Each driven wheel of a 20 t rail cart has its own short axle, turned by a coupling on its inner side. The datum is the middle of the wheel's hub, with plus outward.

- Wheel: 90 mm bore, hub 86 mm wide, keyed with 25 × 14 × 70 and pressed on from outside.
- Two bearings, 80 mm bore and 33 mm wide, centred at +80.5 and −80.5 mm, each held by a circlip.
- On the outer side, a separate 21 mm ring fills the space between hub and bearing. On the inner side the axle itself must fill it and be a 100 mm running face for a seal.
- A second seal, for a 70 mm shaft, runs from −110 to −120 mm.
- Coupling hub: 60 mm bore, 80 mm long, from −260 to −340 mm, key 18 × 11 × 70.
- Loads: 71.7 kN at the wheel, with 7.2 kN of side thrust 175 mm below the axle; 1,540 N m in an emergency stop, both wheels gripping alike.
- 120 a year.

Everything on this shaft goes on from one end or the other, so its diameters step down both ways from a 100 mm collar. The collar runs from −43 to −64 mm. The wheel is pressed against one side of it, the inner bearing sits against the other, and the seal runs on it.

Weight and side thrust put up to 43.7 kN on one bearing. That bends the shaft with 43.7 kN × 80.5 mm = 3.5 kN m, or 56 MPa at the wheel's keyway. The 60 mm end sees 39 MPa of torsion at its keyway. The coupling's key decides the steel: 1,540 N m at a 30 mm radius is 51 kN on 7 × 52 mm of keyway wall, or 141 MPa. If this wheel alone grips, that doubles to 282 MPa. C45 takes that, and mild steel would not.

The 90 mm seat ends 0.5 mm inside the hub's outer face, so the ring clamps the hub and not a shoulder. The axle is turned from bar, its keyways are milled, and the fits and seal faces are ground between centres.

The model, in CadQuery:

```python
"""Stub axle."""

import cadquery as cq

GAUGE, RAIL_HEAD = 1435, 51  # standard gauge on 24 kg/m rail
RAIL_Y = (GAUGE + RAIL_HEAD) / 2
SIDES = (-1, 1)
HUB_HALF = 43
WHEEL_BORE = 90
WHEEL_PRESS = 0.08
COLLAR_D, JOURNAL_D, JOURNAL_PRESS, SHAFT_D, SHAFT_PLAY = 100, 80, 0.02, 70, 0.02
BEARING_W = 33
BEARING_AT = 64
CLIP_AT = BEARING_AT + BEARING_W
CLIP_SLOT = 2.65
JOURNAL_GROOVE = 76.5
JOURNAL_END = 105
STUB_JOINT_Y = 400
COUPLING_L = 83
COUPLING_BORE = 60
COUPLING_PRESS = 0.04
COUPLING_SEAT = 80
HUB_KEY_AT = COUPLING_L - COUPLING_SEAT / 2
STUB_SHOULDER = STUB_JOINT_Y + COUPLING_L - RAIL_Y
STUB_END = STUB_SHOULDER - COUPLING_SEAT
WHEEL_KEY = (25, 14, 70, 9, 5.4)
HUB_KEY = (18, 11, 70, 7, 4.4)
LEAD = 1  # lead-in chamfers


def turned(profile):
    """A round piece about z, from its half section in (radius, z)."""
    return cq.Workplane("XZ").polyline(profile).close().revolve(360, (0, 0, 0), (0, 1, 0))


def shaft_keyway(diameter, key, z):
    return (
        cq.Workplane("YZ", origin=(diameter / 2 - key[3], 0, z))
        .slot2D(key[2], key[0], 90)
        .extrude(key[1])
    )


def step_up(diameter, z, way):
    """The chamfered start of a shaft's step at z; the step runs on toward way."""
    return [(diameter / 2 - LEAD, z), (diameter / 2, z + way * LEAD)]


JOURNAL_FIT = JOURNAL_D + JOURNAL_PRESS
WHEEL_FIT = WHEEL_BORE + WHEEL_PRESS
COUPLING_FIT = COUPLING_BORE + COUPLING_PRESS
SHAFT_FIT = SHAFT_D - SHAFT_PLAY
STUB_OUTER = [
    *step_up(JOURNAL_FIT, JOURNAL_END, -1),
    (JOURNAL_FIT / 2, HUB_HALF - 0.5),
    *step_up(WHEEL_FIT, HUB_HALF - 0.5, -1),
    (WHEEL_FIT / 2, -HUB_HALF),
    *step_up(COLLAR_D, -HUB_HALF, -1),
]
IDLE_INNER = [
    *step_up(JOURNAL_FIT, -JOURNAL_END, 1),
    (JOURNAL_FIT / 2, -BEARING_AT),
    *step_up(COLLAR_D, -BEARING_AT, 1),
]
STUB_INNER = [
    *step_up(COUPLING_FIT, STUB_END, 1),
    (COUPLING_FIT / 2, STUB_SHOULDER),
    *step_up(SHAFT_FIT, STUB_SHOULDER, 1),
    (SHAFT_FIT / 2, -JOURNAL_END),
    *IDLE_INNER,
]
STUB_HUB_KEY = STUB_JOINT_Y + HUB_KEY_AT - RAIL_Y


def clip_groove(diameter, groove, z):
    return (
        cq.Workplane("XY", origin=(0, 0, z))
        .circle(diameter / 2 + 1)
        .circle(groove / 2)
        .extrude(CLIP_SLOT / 2, both=True)
    )


def wheel_axle(inner):
    axle = turned([(0, JOURNAL_END), *STUB_OUTER, *inner[::-1], (0, inner[0][1])])
    for side in SIDES:
        axle = axle.cut(clip_groove(JOURNAL_D, JOURNAL_GROOVE, side * (CLIP_AT + CLIP_SLOT / 2)))
    return axle.cut(shaft_keyway(WHEEL_BORE, WHEEL_KEY, 0))


result = wheel_axle(STUB_INNER).cut(shaft_keyway(COUPLING_BORE, HUB_KEY, STUB_HUB_KEY))
```
